We need the spindle for a small geared rotor, 400,000 a year, that turns at up to 7,600 rpm outdoors.

Take the lower face of the lower bush as zero, upward positive. Two sintered bushes, bore 2.01 mm and 3 mm long, have their outer faces at 0 and 11.7. The gear stands on the upper bush; it is pressed on, with a bore of 1.93 mm, 7.7 deep. The propeller sits on the gear's own hub, so the drive torque doesn't pass through the spindle. The teeth push sideways with 1.7 N, 3 mm above the middle of the upper bush.

The rotor lifts with 0.8 N. A plastic ring, 3.5 mm high with a 1.47 mm bore, is pressed on from below to hold the spindle down. It must always end up 0.3 mm short of the lower bush, without a gauge. There are 8 mm of free room below zero.

The ring has to find its own place, so the spindle has a step. The upper part is 1.97 mm across, the lowest 4.6 mm only 1.5, and the step lies 0.3 mm below the bush. The ring is pushed up until it meets the step, and that sets the end play.

At 1.97 mm the journal has 0.04 mm of clearance in the bushes, and 0.04 mm of squeeze in the gear. Bending is slight: 1.7 N × 3 mm on this section gives about 7 MPa. The length of 24.3 mm fills the gear's bore and leaves about 1 mm beyond the ring. Both ends have 0.3 mm chamfers to lead into the press fits.

I have it turned from stainless bar on sliding-head automatic lathes, which leave the step square; cutting it takes only about 8% of the metal. Heading doesn't suit it: squeezing 1.97 mm wire down to 1.5 takes 42% off the section, where an open die manages about 30%, and it leaves a cone, on which the ring would not stop at a sure height. Both press seats are knurled. Only the journal is ground, since only it runs in a bearing.

The model, in CadQuery:

```python
"""Rotor shaft, drawn upward from its lower end, which lies 4.9 mm below the brief's zero. TUBE_Z and SHAFT_Z are heights above the ground that the aircraft stands on."""

import cadquery as cq

TUBE_Z = 25
BUSH_FLANGE_H = 0.6
END_PLAY = 0.3
SHAFT_D = 1.97
SHAFT_Z = 19.5
SHAFT_L = 24.3
SHAFT_CHAMFER = 0.3
SHOULDER_Z = TUBE_Z - BUSH_FLANGE_H - END_PLAY  # the collar is pressed against this step, which sets the end play
SHAFT_END_D, SHAFT_END_L = 1.5, SHOULDER_Z - SHAFT_Z  # both seats are knurled

shaft = (
    cq.Workplane("XY")
    .circle(SHAFT_END_D / 2)
    .extrude(SHAFT_END_L)
    .faces(">Z")
    .workplane()
    .circle(SHAFT_D / 2)
    .extrude(SHAFT_L - SHAFT_END_L)
    .faces("<Z or >Z")
    .edges()
    .chamfer(SHAFT_CHAMFER)
)

result = shaft
```
